- Lid of the dry box of a pool cleaner; two motors hang in it, and the box hangs from the pump housing by it.
- Datum: sealing face to the box, z 0, centre, z up, mm.
- Box mouth 108x96, R12. A gasket runs 2 to 5.2 outside it. Twelve 2.9 tapping screws come from below at (±18,±57.5), (±57.2,±51.2), (±63.5,±11).
- Motors Ø35.8 at (32,-14) and (-32,14), on metal mounts that seat at z 15. Each mount seals by an O-ring between radii 19.4 and 21.5, and has three 2.9 tapping screws at radius 26.5. These lie at 30°, 150° and 270° for the first, turned by 180° for the second.
- Pump housing: 3.5 tapping screws from above at (42,32), (-42,-32), (-6,44), (6,-44), faces at z 15.
- 0.25 bar outside; about 1 kg hangs from it.
- No screw may open a path into the box.
- 30,000 a year.

Water presses on the lid while two large holes weaken it, so the shape puts material round the holes. It is an ABS plate 3 mm thick. A plain plate this size would see about 9 MPa at 0.025 MPa.

Round each motor a collar rises to z 15, with a bore of 36.1 mm that centres the can. Its top is the flat land for the O-ring. Ribs 1.8 mm thick and 8 mm high tie collars and bosses together, and another joins the two motor seats.

Every pilot hole is blind. Those for the mounts and the pump housing start at z 15 and end at the top of the plate. Those for the box start from below, but outside the gasket.

A low ring under the plate enters the box's mouth with 0.3 mm of play, so the lid finds its place before the screws go in. The mould pulls straight, parted at the sealing face.

The model, in CadQuery:

```python
"""Box lid. Its sealing face, z 0 in the brief, lies at z = 107 here."""

import cadquery as cq
from math import copysign, cos, hypot, radians, sin, tan

RIB_DRAFT = 0.6  # ribs, bosses and bores
ENDS = (0, 180)  # the ribs repeat after a half turn
PILOT_SMALL = 2.4
BOSS_SMALL = 6
PILOT_LARGE = 2.8
BOSS_LARGE = 7
PUMP_X = 32
PUMP_Y = -14
HANGERS, HANGER_Z = [(42, 32), (-42, -32), (-6, 44), (6, -44)], 122  # screws from the pump housing, and the height of their faces
BOX = (54, 48, 12)  # quarter of the mouth
BOX_WALL = 3
BOX_TOP = 107
FLANGE_W = 7
LID_SCREWS = [(sx * x, sy * y) for x, y in ((18, 57.5), (57.2, 51.2), (63.5, 11)) for sx in (1, -1) for sy in (1, -1)]
LID_RIB_TOP = 118
LID_RIB_T = 1.8
MOTOR_FACE = 122
MOTOR_D = 35.8
MOUNT_EAR_R = 26.5
MOUNT_EARS = (30, 150, 270)
ORING_BORE = 39
ORING_GROOVE = (2.1, 1.1)


def outline(grow=0):
    """The mouth of the box, moved outward by grow."""
    x, y, radius = BOX
    return cq.Sketch().rect(2 * (x + grow), 2 * (y + grow)).vertices().fillet(radius + grow)


def prism(z0, z1, draft=0, grow=0):
    """The outline, grown, at z0, drawn to z1. A positive draft narrows it on the way."""
    end = outline(grow - (z1 - z0) * tan(radians(draft)))
    return (
        cq.Workplane("XY", origin=(0, 0, z0))
        .placeSketch(outline(grow), end.moved(cq.Location(cq.Vector(0, 0, z1 - z0))))
        .loft(ruled=True)
    )


def wall(z0, z1, inner, outer, draft=RIB_DRAFT):
    """A closed rib between two offsets of an outline, as thick as that at its free edge z0, and thicker at its root z1."""
    return prism(z0, z1, -draft, outer).cut(prism(z0, z1, draft, inner))


def posts(points, z0, z1, d, draft=-RIB_DRAFT):
    """Bosses or bores of diameter d at z0, drawn to z1. A positive draft narrows them on the way."""
    high = abs(z1 - z0)
    cone = cq.Solid.makeCone(
        d / 2,
        d / 2 - high * tan(radians(draft)),
        high,
        cq.Vector(0, 0, 0),
        cq.Vector(0, 0, copysign(1, z1 - z0)),
    )
    return cq.Workplane("XY", origin=(0, 0, z0)).pushPoints(points).eachpoint(lambda loc: cone.moved(loc), True)


def cored(points, mouth, floor, d):
    """Blind holes of diameter d at their mouth, as core pins leave them."""
    return posts(points, mouth, floor, d, RIB_DRAFT)


PUMPS = [(PUMP_X, PUMP_Y), (-PUMP_X, -PUMP_Y)]
LID_TOP = BOX_TOP + BOX_WALL
EARS = [(MOUNT_EAR_R * cos(radians(a)), MOUNT_EAR_R * sin(radians(a))) for a in MOUNT_EARS]
MOUNT_SCREWS = [(side * (PUMP_X + x), side * (PUMP_Y + y)) for side in (1, -1) for x, y in EARS]


def flange(z0, z1):
    """The lid's plate, with an ear for each screw of the box."""
    return prism(z0, z1, RIB_DRAFT, FLANGE_W).union(posts(LID_SCREWS, z0, z1, BOSS_SMALL + 1.6, RIB_DRAFT))


def motor_collars():
    """They centre the cans, and the mount's O-ring seals on their top."""
    outer = ORING_BORE / 2 + ORING_GROOVE[0] + 0.3
    return posts(PUMPS, MOTOR_FACE, LID_TOP - 1, 2 * outer)


def motor_bore():
    r = MOTOR_D / 2 + 0.15
    return (
        cq.Workplane("XZ")
        .polyline([
            (0, BOX_TOP - 1),
            (r, BOX_TOP - 1),
            (r + 0.2, MOTOR_FACE - 0.6),
            (r + 0.8, MOTOR_FACE + 0.1),
            (0, MOTOR_FACE + 0.1),
        ])
        .close()
        .revolve(360, (0, 0, 0), (0, 1, 0))
    )


def lid_rib(start, end):
    (x0, y0), (x1, y1) = start, end
    length = hypot(x1 - x0, y1 - y0)
    root = LID_TOP - 1
    high = LID_RIB_TOP - root
    spread = 2 * high * tan(radians(RIB_DRAFT))
    plane = cq.Plane(
        origin=((x0 + x1) / 2, (y0 + y1) / 2, root),
        xDir=(x1 - x0, y1 - y0, 0),
        normal=(0, 0, 1),
    )
    return (
        cq.Workplane(plane)
        .rect(length + spread, LID_RIB_T + spread)
        .workplane(offset=high)
        .rect(length, LID_RIB_T)
        .loft(ruled=True)
    )


def make_box_lid():
    lid = (
        flange(BOX_TOP, LID_TOP)
        .union(motor_collars())
        .union(posts(HANGERS, HANGER_Z, LID_TOP - 1, BOSS_LARGE))
        .union(posts(LID_SCREWS, LID_RIB_TOP, LID_TOP - 1, BOSS_SMALL))
        .union(posts(MOUNT_SCREWS, MOTOR_FACE, LID_TOP - 1, BOSS_SMALL))
        .union(lid_rib(MOUNT_SCREWS[1], MOUNT_SCREWS[4]))
    )
    for boss in (HANGERS[0], HANGERS[3], *MOUNT_SCREWS[:3]):
        rib = lid_rib(PUMPS[0], boss)
        for angle in ENDS:
            lid = lid.union(rib.rotate((0, 0, 0), (0, 0, 1), angle))
    lid = lid.union(wall(BOX_TOP - 2.5, BOX_TOP + 1, -1.8, -0.3))  # locates it in the box
    bore = motor_bore()
    for x, y in PUMPS:
        lid = lid.cut(bore.translate((x, y, 0)))
    return (
        lid.cut(cored(LID_SCREWS, BOX_TOP, LID_RIB_TOP - 1.5, PILOT_SMALL))
        .cut(cored(HANGERS, HANGER_Z, LID_TOP, PILOT_LARGE))
        .cut(cored(MOUNT_SCREWS, MOTOR_FACE, LID_TOP + 0.3, PILOT_SMALL))
    )


result = make_box_lid()
```
